Two heavy things in a roller's rear bay need holding down from above: a plastic fuel tank and the starter battery. One design should serve both, so 1,000 a year.

In both places two upright M8 rods stand 281 apart, one on each side, with flange nuts on top. The tank is 245 across between the rods, with upper edges rounded to 22, and weighs 27 kg full. The battery is 242 across and weighs 15 kg. Its terminal recesses begin 22 from the line between the rods, and a loose edge must not get near them.

Allow for jolts of 2 g upward when the machine is trucked or dropped off a kerb. There is battery acid, diesel and damp about.

A flat strip across the top, with a hole for each rod, is enough. The full tank sets its section. At 2 g it lifts with 530 N, spread over the 201 that lie flat between its rounded edges, so the bar's middle sees 24 N m. A section 30 × 6 has 180 mm³ and takes 133 MPa; S235 yields at 235.

The width of 30 keeps the bar 7 from the battery's terminal recesses, and still presses on the plastic tank over a broad strip.

It is 311 long with fully rounded ends, so no corner catches a hose or a hand. The two 9 mm holes are 281 apart and leave 10.5 of metal at the ends and sides.

It is laser-cut in one pass with no bending, and zinc plated, because paint would be crushed under the nuts and rust would start there.

The part in CadQuery (millimetres):

```python
"""Long bar."""

import cadquery as cq

CLEAR = {3: 3.4, 4: 4.5, 5: 5.5, 6: 6.6, 8: 9, 10: 11, 12: 13.5, 16: 17.5}  # clearance holes
SIDES = (1, -1)
BAR_W = 36
BAR_T = 6
LONG_BAR = 281

length = LONG_BAR

result = (
    cq.Workplane("XY")
    .slot2D(length + BAR_W - 6, BAR_W - 6)
    .extrude(BAR_T)
    .pushPoints([(s * length / 2, 0) for s in SIDES])
    .circle(CLEAR[8] / 2)
    .cutThruAll()
)
```
